- Surrounds the lower end of each lift motor under a small hovercraft and sets how far down the motor goes.
- Datum: underside of the deck's hub, on the motor's axis. The hub is 16.5 mm across, with air openings all round it that must stay free.
- The motor is 6 mm in diameter, 6.4 over its cloth wrap, and must end 3 mm below the datum.
- A thin plastic disc closes this part's lower face, and the motor rests on it.
- Two 0.6 mm leads leave the motor sideways, 3 mm apart, 2.4 mm below the datum.
- The floor is 5 mm below the datum; normal running must not touch it.
- Load: the hand push that seats the motor.
- Two per craft, 6,000 a year.

The ring is a spacer first: its thickness is the motor's depth stop. It is therefore cut from 3 mm EVA foam sheet, and nobody has to measure when pushing the motor home. Die cutting gives the outline in one stroke.

The 6.4 mm bore just takes the wrapped motor. The outside is 14 mm, 1.25 mm inside the hub's edge all round, so the ring does not block the air. That leaves a band 3.8 mm wide to glue to the hub above and the disc below.

A gap 4.5 mm wide runs from the bore to the outside. The two leads span 3.6 mm over their insulation, so they pass side by side without being pinched. The gap's corners have a 0.5 mm radius.

CAD program (build123d, mm):

```python
"""Skid ring. Stands round the lower end of a lift motor, with its gap toward -y. Its lower face is on z = 0; the datum, the hub's underside, is on z = 3."""

from build123d import *

TIP_R = 0.5  # pointed corners
SKID_D, SKID_T, SKID_GAP = 14, 3, 4.5  # a foam ring with a gap for the leads
MOTOR_D = 6
WRAP_T = 0.2

with BuildPart() as skid:
    with BuildSketch() as plan:
        with Locations(Rot(0, 0, -90)):
            Circle(SKID_D / 2)
            Circle(MOTOR_D / 2 + WRAP_T, mode=Mode.SUBTRACT)
        Rectangle(SKID_GAP, SKID_D, align=(Align.CENTER, Align.MAX), mode=Mode.SUBTRACT)
        fillet(plan.vertices(), TIP_R)
    extrude(amount=SKID_T)

result = skid.part
```
